- Sets the length of a finger cord in a prosthetic hand, and lets that cord slip so that two fingers share the pull. One of the three holds the thumb's cord alone.
- Slides in a guide 5.4 mm square. Datum: the guide's closed end, which is a 3 mm wall with a 3.2 mm hole.
- A 2.9 × 16 mm tapping screw comes through that hole, its head outside. At the start the pin's rear end is 4 mm from the wall, and the screw must be able to draw it all the way back.
- The guide opens 28 mm from the datum. The cord must be held ahead of that opening, within 36 mm of the datum.
- Cord: braided, 0.6 mm, needing edges of 2 mm radius where it slips. In a pinch the two runs together pull 67 N, away from the wall.
- 120 a year.

The pin is a small tension bar with a thread at one end and a cord at the other. It is printed solid in PLA, lying down, so the cord pulls along the layers.

A 5 mm square section slides in the guide with 0.2 mm a side and can't turn with the screw. The 2.3 mm pilot is 16 mm deep. The screw starts with 9 mm in the pin (16 - 3 - 4) and reaches 13 mm when the pin is fully back, so it never bottoms.

At 31 mm long, the pin starts with its eye just outside the guide, and the eye's post stays ahead of the opening when the pin is fully back. The eye is 3.4 × 2.4 mm and runs across the pin. The post ahead of it is 2.5 mm long with 2 mm rounds for the cord to slip on. The cut beside the post runs out through the pin's front end. If it stopped 0.7 mm short, it would leave a sharp lip 0.1 mm high on each flank, which would bend the cord by about 24°. Beside the eye two 1.3 mm walls remain, about 12 mm² together: 67 N gives about 6 MPa. The nose is stepped by 0.4 mm, and the edges are chamfered, except those of the step, the eye and the pilot.

The model, in build123d:

```python
"""Tensioner pin. Along +x from the end that takes the ST2.9 screw."""

from build123d import *

PLAY = 0.2  # a side, between printed faces that slide or turn
LEAD_IN = 0.4
FAR = 60  # length of a cut that runs out into the air
PILOT = 2.3
CORD_BEND = 2  # least radius of an edge that a cord slides over
DRAW_PIN = 5
DRAW_LENGTH = 31
DRAW_PILOT = 16
EYE, EYE_POST, EYE_STEP = (3.4, 2.4), 2.5, (7.5, 0.4)


def block(xs, ys, zs):
    (x0, x1), (y0, y1), (z0, z1) = sorted(xs), sorted(ys), sorted(zs)
    return Solid.make_box(x1 - x0, y1 - y0, z1 - z0, Plane((x0, y0, z0)))


def both(width):
    return -width / 2, width / 2


with BuildPart() as pin:
    Box(DRAW_LENGTH, DRAW_PIN, DRAW_PIN, align=(Align.MIN, Align.CENTER, Align.CENTER))
    chamfer(pin.edges(), LEAD_IN)

    # stepped nose, and an eye whose post has rounds for the cord; its cut runs out ahead, so that no lip is left beside the post
    step, drop = EYE_STEP
    add(block((DRAW_LENGTH - step, FAR), (DRAW_PIN / 2 - drop, FAR), both(FAR)), mode=Mode.SUBTRACT)
    with BuildSketch():
        with Locations((DRAW_LENGTH - EYE_POST - EYE[0], 0)):
            Rectangle(FAR, 2 * DRAW_PIN, align=(Align.MIN, Align.CENTER))
        with Locations((DRAW_LENGTH - EYE_POST, -drop / 2)):
            RectangleRounded(FAR, DRAW_PIN - drop - PLAY, CORD_BEND, align=(Align.MIN, Align.CENTER), mode=Mode.SUBTRACT)
    extrude(amount=EYE[1] / 2, both=True, mode=Mode.SUBTRACT)
    with BuildSketch(Plane.YZ):
        Circle(PILOT / 2)
    extrude(amount=DRAW_PILOT, mode=Mode.SUBTRACT)

result = pin.part
```
